This is the turning top of a small robot arm's turntable, on an outdoor rover. Ten a year.

Datum: the axis, and the bearing's lower face. The bearing is 50 x 66 x 8, and the disc must hold its inner ring, which is 54.8 across outside. A retaining ring, 24 inside, closes it from below with four M3 screws on a 38 mm circle, at front, rear and sides. Above the bearing lies a fixed ring, 62 inside and 112 outside, with its top at 12; cover it against rain without touching it.

A servo horn, 20 across with four M3 threads on a 14 mm circle on the diagonals, faces up at 0.5. It drives with up to 2 N m and must be well centred.

Two cheeks stand at 19.6. They have M4 threads in their feet, 23.5 to the right and 19.5 to the left, each 31 behind and 36 ahead of the axis. They bring in a tilting moment of 5 N m.

The part is a stepped plug. A 7 mm plate, 112 across, covers the fixed ring with a 0.6 gap. Below it a 54 mm shoulder bears on the inner ring only, and a 49.96 spigot fills the bearing. The bearing's rings may be 0.12 narrower than 8: on a spigot of the full 8 mm the retaining ring would then land and leave the inner ring loose. So the spigot's end is set back 0.2 outside a 23 mm circle, which leaves at least 0.08 free. The horn's seat within that circle keeps its level, and stands clear in the retaining ring's 24 mm opening.

The horn sits in a seat of 20.04, 0.5 deep. Its screws come from above, sunk 6 mm, through holes drilled to 3.1, so that their shanks drive: 2,000 / (4 × 7) = 71 N each. The cheeks' M4 screws come from below, and their heads lie in 3 mm counterbores, clear of the fixed ring. Tilting loads them with 5,000 / (2 × 67) = 37 N each. Inserts on the 38 mm circle take the retaining ring. They are melted in until flush with the set-back end or just below it, since a proud one would hold the ring off the bearing.

These loads suit printed PETG. A print isn't true enough for a bearing or a horn, so spigot and seat are milled afterwards. It is printed on its top face, which gives the visible side a smooth finish.

The part in FreeCAD (millimetres):

```python
"""Turntable disc. The origin is on the axis, 6 below the bearing's lower face; the front is -y, the left is +x."""

import math
import FreeCAD as App
import Part
from FreeCAD import Vector

SLIP = 0.04  # on the diameter of a machined bearing seat
HORN_D, HORN_T, HORN_CIRCLE = 20, 3, 14
HORN_HOLES = [(HORN_CIRCLE / 2 * math.cos(math.radians(a)), HORN_CIRCLE / 2 * math.sin(math.radians(a))) for a in (45, 135, 225, 315)]
HORN_KEY_D = 6.4  # room for a horn's centre screw; this disc's horn has none
HORN_SCREW_FIT = 3.1  # drilled close, so that the horn's screws drive by their shanks
BEARING_SLEW = (50, 66, 8)
TURNTABLE_D = 112
BASE_H, RING_H, DISC_GAP, DISC_T = 14, 4, 0.6, 7
DISC_TOP = BASE_H + RING_H + DISC_GAP + DISC_T
SLEW_Z = BASE_H - BEARING_SLEW[2]
SLEW_INNER_LAP = 54
SPIGOT_BACK, HORN_LAND_D = 0.2, 23  # the spigot ends short of the bearing's face, except round the horn's seat
HORN_FLOAT = 0.5  # the horn stands so far off the spline's end, so that the servo takes no thrust
SHOULDER_AHEAD = 27
NEAR_CHEEK = (19, 28)
FAR_CHEEK = (-24, -15)
CHEEK_SCREWS_X = (-58, 9)
HORN_SEAT_D = HORN_D + SLIP
HORN_SCREW_L = 16
CHEEK_GRIP = 4
INSERT_L = 6
BUTTON_HEAD = {3: (5.7, 1.65), 4: (7.6, 2.2)}  # ISO 7380
CLEARANCE = {3: 3.4, 4: 4.5}


def ring_of(radius, angles):
    return [(radius * math.cos(math.radians(a)), radius * math.sin(math.radians(a))) for a in angles]


def disc(d, z0, z1, at=(0, 0)):
    return Part.makeCylinder(d / 2, z1 - z0, Vector(at[0], at[1], z0))


plate = disc(TURNTABLE_D, DISC_TOP - DISC_T, DISC_TOP)
plate = plate.makeChamfer(0.6, [e for e in plate.Edges if abs(e.CenterOfMass.z - DISC_TOP) < 0.01])

spigot_z = SLEW_Z + SPIGOT_BACK
spigot = disc(BEARING_SLEW[0] - SLIP, spigot_z, BASE_H)
spigot = spigot.makeChamfer(0.5, [e for e in spigot.Edges if abs(e.CenterOfMass.z - spigot_z) < 0.01])

table = plate.multiFuse([
    disc(SLEW_INNER_LAP, BASE_H, DISC_TOP),
    spigot,
    disc(HORN_LAND_D, SLEW_Z, BASE_H),
]).removeSplitter()

bores = [
    disc(HORN_SEAT_D, SLEW_Z, SLEW_Z + HORN_FLOAT),
    disc(HORN_KEY_D, SLEW_Z, SLEW_Z + 3),
]

# turntable horn
horn_z = SLEW_Z + HORN_FLOAT
head_z = horn_z + HORN_SCREW_L - HORN_T
for p in HORN_HOLES:
    bores.append(disc(HORN_SCREW_FIT, horn_z, head_z, p))
    bores.append(disc(BUTTON_HEAD[3][0] + 0.5, head_z, head_z + DISC_T, p))

# near cheek and far cheek, screwed from below
head_z = DISC_TOP - CHEEK_GRIP
for cheek in (NEAR_CHEEK, FAR_CHEEK):
    for x in CHEEK_SCREWS_X:
        p = (-sum(cheek) / 2, -SHOULDER_AHEAD - x)
        bores.append(disc(CLEARANCE[4], head_z, DISC_TOP, p))
        bores.append(disc(BUTTON_HEAD[4][0] + 0.5, DISC_TOP - DISC_T, head_z, p))

# clamp ring
for p in ring_of(19, range(0, 360, 90)):
    bores.append(disc(3 + 1, SLEW_Z, SLEW_Z + INSERT_L + 1, p))  # the inserts go in flush with the set-back end

for b in bores:
    table = table.cut(b)

result = table.removeSplitter()
Part.show(result)
```
